Each rotor of a small quadcopter is turned by a plastic gear wheel through a short vertical shaft. 400,000 shafts are needed a year.

Heights in mm from the lower end of the lower bush, upward:

- Lower bush: bore 1.6, from 0 to 2.5. Below it there is free room to -0.6.
- Gear wheel: bore 1.48, from 2.58 to 8.55. It is pressed on from below and must stop at that height.
- Upper bush: bore 1.6, from 9.3 to 11.8. Its Ø4 flange faces down and takes the rotor's lift, with 0.05 of float.
- Rotor hub: bore 1.48, mouth at 12.4, closed end at 15.2. It is pressed on from above until the shaft meets that end.
- Torque 5.4 N mm at most, lift 0.44 N, 7,400 rpm, greased bushes.

Lift has to pass from the hub to the upper bush, and the wheel needs a stop at nearly the same height. One collar does both: Ø2.6 and 0.7 mm thick, with its top at 9.25. A separate ring would be one more piece to press on and set to height.

The shaft is 1.5 mm in diameter, which leaves 0.1 mm in the bushes and 0.02 mm of interference in wheel and hub. At that radius the torque is 5.4 / 0.75 = 7.2 N, so both seats are knurled as well. Its length of 15.5 mm fills the hub's bore and passes right through the lower bush.

For 400,000 a year I head it from stainless 304 wire. The collar uses 2.6² x 0.7 / 1.5² = 2.1 mm of wire, or 1.4 diameters, which one blow can upset. Turning would cut away most of a 2.6 mm bar. Both ends have 0.2 mm chamfers to start the presses.

The part in build123d (millimetres):

```python
"""Rotor shaft. Knurled where the wheel and the hub sit; the knurls are not drawn.

The part's z = 0 is the shaft's lower end, 0.3 below the lower end of the lower bush.
SHAFT_Z (that end) and POD_ROOF (the seat of the upper bush's flange) are heights from a datum 33.5 below the lower end of the lower bush.
"""

from build123d import *

POD_ROOF = 43.3
SHAFT_D, SHAFT_L, SHAFT_POINT, SHAFT_Z = 1.5, 15.5, 0.2, 33.2
COLLAR_D, COLLAR_H = 2.6, 0.7  # the wheel is pressed up to it, and it carries the thrust to the upper bush
BUSH_FLANGE = 0.5
FLOAT = (0.08, 0.05)


def rod(d, low, high):
    return Solid.make_cylinder(d / 2, high - low, Plane.XY.offset(low))


COLLAR_Z = POD_ROOF - BUSH_FLANGE - FLOAT[1] - COLLAR_H

with BuildPart() as shaft:
    Cylinder(SHAFT_D / 2, SHAFT_L, align=(Align.CENTER, Align.CENTER, Align.MIN))
    chamfer(shaft.edges().filter_by(GeomType.CIRCLE), SHAFT_POINT)
    add(rod(COLLAR_D, COLLAR_Z - SHAFT_Z, COLLAR_Z + COLLAR_H - SHAFT_Z))

result = shaft.part
```
